Where each arm of a spraying drone leaves the hub's cover, the opening round it must be closed against spray and hose water.

- The arm is an octagonal tube, 42 mm across flats, corners rounded to 1 mm.
- The opening is 51 mm square with 5 mm corners, centred on the arm. Half of it is cut in the upper cover and half in the lower.
- The covers are 2 mm thick, formed from sheet, and too thin to press hard. They close on the piece from above and below.
- The arm's inner end is free when the piece is fitted.
- No motion between arm and cover beyond vibration.
- Six arms on each of 300 drones: 1,800 a year.

Between the arm's flats and the opening there are 4.5 mm to fill above, below and on both sides, and 13 mm in the four corners. The piece must fill them with little force, because the covers would bow. Soft closed-cell foam does this, and a flat ring can be cut from sheet with a steel-rule die.

Outside it is 55 mm square, 2 mm over the opening on each side, with 7 mm corners. Inside it is an octagon 40 mm across flats, 1 mm tight on the arm all round. Along the opening's four sides the foam is thus 7.5 mm deep when free and 4.5 mm when shut, squeezed by 40 %. In the corners it is 16 mm deep when free and 13 mm when shut, squeezed by only 19 %, so a leak would show there first.

It is 10 mm long against a 2 mm cover wall, so the wall bears on foam even if it is formed a few millimetres out of place. The ring is unbroken, since it can slide over the arm's free end; a slit would be a path for water.

CAD program (FreeCAD, mm):

```python
"""Arm collar."""

import math
import FreeCAD as App
import Part
from FreeCAD import Vector

NOTCH, NOTCH_R = 51, 5  # for the arm collars
COLLAR_FROM, COLLAR_TO, COLLAR_SQUEEZE, COLLAR_GRIP = 189, 199, 2, 1
ARM_AF = 42


def tan(degrees):
    return math.tan(math.radians(degrees))


def turned(point, degrees):
    """A point of the plan, turned about the origin."""
    c, s = math.cos(math.radians(degrees)), math.sin(math.radians(degrees))
    return (point[0] * c - point[1] * s, point[0] * s + point[1] * c)


def octagon(flats):
    return [turned((flats / 2, flats / 2 * tan(22.5)), 45 * k) for k in range(8)]


def round_upright_edges(solid, radius, height):
    """The prism with its upright edges rounded."""
    edges = [e for e in solid.Edges if abs(e.CenterOfMass.z - height / 2) < 0.01]
    return solid.makeFillet(radius, edges)


height = COLLAR_TO - COLLAR_FROM
side = NOTCH + 2 * COLLAR_SQUEEZE

collar = Part.makeBox(side, side, height, Vector(-side / 2, -side / 2, 0))
collar = round_upright_edges(collar, NOTCH_R + COLLAR_SQUEEZE, height)

corners = [Vector(x, y, 0) for x, y in octagon(ARM_AF - 2 * COLLAR_GRIP)]
bore = Part.Face(Part.makePolygon(corners + corners[:1])).extrude(Vector(0, 0, height))
bore = round_upright_edges(bore, 1, height)

result = collar.cut(bore)
Part.show(result)
```
